Exhaust shoots up into a filter cartridge carrying coarse oil spray. This piece stands over the inlet and must throw the spray down, away from the filter wall. Heights are from the seat plate, radii from the common axis.

- The inlet mouth is 108.3 mm across, level with the plate. Gas arrives at 540 m³/h, 16 m/s, and should not speed up on its way round.
- A bridge carries the piece: flat top 28 x 50 mm at 110 mm high, legs within 50 mm radius for the first 50 mm down. An M12 stud rises through its middle, with a nut 18 mm across flats.
- The cartridge, bore 200 mm, is lowered over the piece.
- Four guide fins reach 60 mm high at 72 mm radius; the piece must cover their tips.
- Oily, damp air up to 80 °C; 300 a year.

The shape is a round hat, so I spin it from 1 mm DC01 sheet, which forms easily, and zinc plate it. Spinning wants round corners, so the bends have 5 mm inside radius.

The flat crown, 70 mm to the corner, covers the bridge's top and has a 13 mm hole for the stud. A 40° cone then falls to a rim of 150 mm inside diameter, well beyond the 108.3 mm inlet. A 12 mm upright skirt ends it, so oil leaves straight down and not outward at the filter wall. It lands 25 mm inside the cartridge's bore.

The rim hangs 64 mm above the plate, 4 mm over the fins' tips and 3 mm outside them. Outside it measures 152 mm, which leaves a 24 mm gap to the cartridge. That ring is 13,270 mm², so the gas passes at 11 m/s, slower than in the inlet.

The part in CadQuery (millimetres):

```python
"""Deflector. A hat whose skirt sheds coarse spray straight down onto the seat, away from the media.

Drawn upside down: z = 0 is the inside of the crown, 110 mm above the seat plate, and z grows toward the rim.
"""

from math import cos, radians, sin, tan
import cadquery as cq

STUD_HOLE = 13
CONE_D, CONE_FLAT, CONE_ANGLE, CONE_T, CONE_BEND, CONE_SKIRT = 150, 70, 40, 1, 5, 12

slope = radians(CONE_ANGLE)
fall = (CONE_D - CONE_FLAT) / 2 * tan(slope)
rim = fall + CONE_SKIRT

# Centres of the two bends as (r, z)
flat_bend = (CONE_FLAT / 2 - CONE_BEND * tan(slope / 2), CONE_BEND)
skirt_bend = (CONE_D / 2 - CONE_BEND, fall + CONE_BEND * tan((radians(90) - slope) / 2))


def bend_points(radius):
    """Where the bends of this radius start and end, from the flat to the skirt."""
    dr, dz = radius * sin(slope), -radius * cos(slope)
    return (
        (flat_bend[0], flat_bend[1] - radius),
        (flat_bend[0] + dr, flat_bend[1] + dz),
        (skirt_bend[0] + dr, skirt_bend[1] + dz),
        (skirt_bend[0] + radius, skirt_bend[1]),
    )


inside = bend_points(CONE_BEND)
outside = bend_points(CONE_BEND + CONE_T)

result = (
    cq.Workplane("XZ")
    .moveTo(STUD_HOLE / 2, 0)
    .lineTo(*inside[0])
    .tangentArcPoint(inside[1], relative=False)
    .lineTo(*inside[2])
    .tangentArcPoint(inside[3], relative=False)
    .lineTo(CONE_D / 2, rim)
    .lineTo(CONE_D / 2 + CONE_T, rim)
    .lineTo(*outside[3])
    .tangentArcPoint(outside[2], relative=False)
    .lineTo(*outside[1])
    .tangentArcPoint(outside[0], relative=False)
    .lineTo(STUD_HOLE / 2, -CONE_T)
    .close()
    .revolve(360, (0, 0, 0), (0, 1, 0))
)
```
